A 13 kg drone stands on two skids, each under a single upright leg. Please design the leg; we need 40 a year.

Heights are from the ground. The skid's block has a round socket, 22.4 mm in bore, with its floor at 31 mm and its mouth at 71 mm. The beam's mount has the same bore, with its mouth at 200 mm and its floor at 247 mm. Both sockets are on one vertical axis.

The worst landing puts 255 N upward on one end of the skid, 165 mm from the leg's axis. A cable tie holds the power tether against the leg at 170 mm. The drone works outdoors in dew and concrete dust. Mass counts, and our shop can't cut carbon fibre.

The load is nearly all bending: 255 N × 165 mm = 42 N·m, the same all the way up to the mount. A round tube suits that, as the drone may land on either end of the skid or sideways.

I use 22 × 1 mm tube in 6061-T6, which leaves 0.2 mm all round for glue in both sockets. Its section modulus is 331 mm³, so the stress is about 127 MPa, roughly half of yield. The tube weighs under 40 g.

It is sawn to 216 mm, to reach both socket floors, and anodised against the weather. There are no holes: glue over 40 mm and 47 mm of length holds it, and the tether's tie goes round it. Nothing weakens the tube where it bends.

The model, in CadQuery:

```python
"""Leg. It stands along z, and z = 0 lies 350 mm above the ground."""

import cadquery as cq

STRUT_D, STRUT_WALL = 22, 1  # the tube's outside diameter and wall
LEG_TOP = -103
LEG_BOTTOM = -319

leg = (
    cq.Workplane("XY", origin=(0, 0, LEG_BOTTOM))
    .circle(STRUT_D / 2)
    .circle(STRUT_D / 2 - STRUT_WALL)
    .extrude(LEG_TOP - LEG_BOTTOM)
)

result = leg
```
